- Holds a servo upright on the top end of a robot's torso, by the servo's rear ear alone.
- Datum: middle of the top front edge; x across, y back, z up.
- Torso: its rear edge, 13 mm wide, lies on y = 0 from z = -25.5 downward.
- Servo: its case end lies on y = 0 above the torso. Its ear rests on z = 0, 18.5 wide and reaching back to y = 7, with holes at x = ±5, y = 4. Ear and bushes are 3 mm thick.
- A radio receiver on the torso's back starts at z = -46.5.
- Loads: 0.54 N m about z when the servo stalls; 0.12 N m sideways in a footfall with the robot leaning.
- Dry rooms; ten a year.

The strip bridges the 25.5 mm from the torso's end up to the servo's ear. It is pine, resawn to 7.5 mm: the ear reaches back 7 mm, and a screw centred at 4 mm keeps 2.4 mm of wood behind it, where 6 mm stock would leave 0.9 mm. The 19 mm width covers the 18.5 mm ear.

The grain runs along the length, so the ear screws enter end grain, and they go in deep: 16 mm less 3 mm leaves a 13 mm bite in 14 mm pilots. The sideways load, taken between screws 10 mm apart, is about 12 N. A stalled servo loads them more: it pushes one forward and the other back with 540 / 10 = 54 N. The ear pushes at the screw's mouth, where the pressure is four times the average over its 13 mm: 4 x 54 / (13 x 2.2) = 7.6 MPa. Under a thin screw in end grain pine bears about 15 MPa, so it is not crushed. The 2.4 mm of wood behind the screw may still split, which no sum here rules out: stall the servo both ways on the first strip and look there for cracks before making more.

At 46 mm long, the strip just clears the receiver. Two countersunk holes, 31 and 40 mm below the top, hold it to the torso, well below the ear pilots. A stalled servo twists it on the 13 mm edge, with 540 / (2 x 6.5) = 42 N on each of these screws.

CAD program (CadQuery, mm):

```python
"""Neck strip. Origin in the top edge of the face that lies on the torso."""

import cadquery as cq

SQUARE = 19
PLATE_T = 7.5  # resawn from 13 x 38: ear screws would split the edge of 6 mm stock
SUNK_D = 4.4
PILOT_D = 1.4
EAR_PILOT_DEPTH = 14
CLEAR_D = 2.4
SERVO_L = 40
EAR_PITCH, EAR_ACROSS = 48, 10
EAR_OUT = (EAR_PITCH - SERVO_L) / 2  # from the case's end to its ear holes
STRIP_L, STRIP_SCREWS = 46, (31, 40)  # screws from the strip's top


def pair(pitch):
    return -pitch / 2, pitch / 2


strip = (
    cq.Workplane("XY")
    .moveTo(0, PLATE_T / 2)
    .rect(SQUARE, PLATE_T)
    .extrude(-STRIP_L)
    .pushPoints([(x, EAR_OUT) for x in pair(EAR_ACROSS)])
    .hole(PILOT_D, EAR_PILOT_DEPTH)
    .copyWorkplane(cq.Workplane("ZX", origin=(0, PLATE_T, 0)))
    .pushPoints([(-down, 0) for down in STRIP_SCREWS])
    .cskHole(CLEAR_D, SUNK_D, 90)
)

result = strip
```
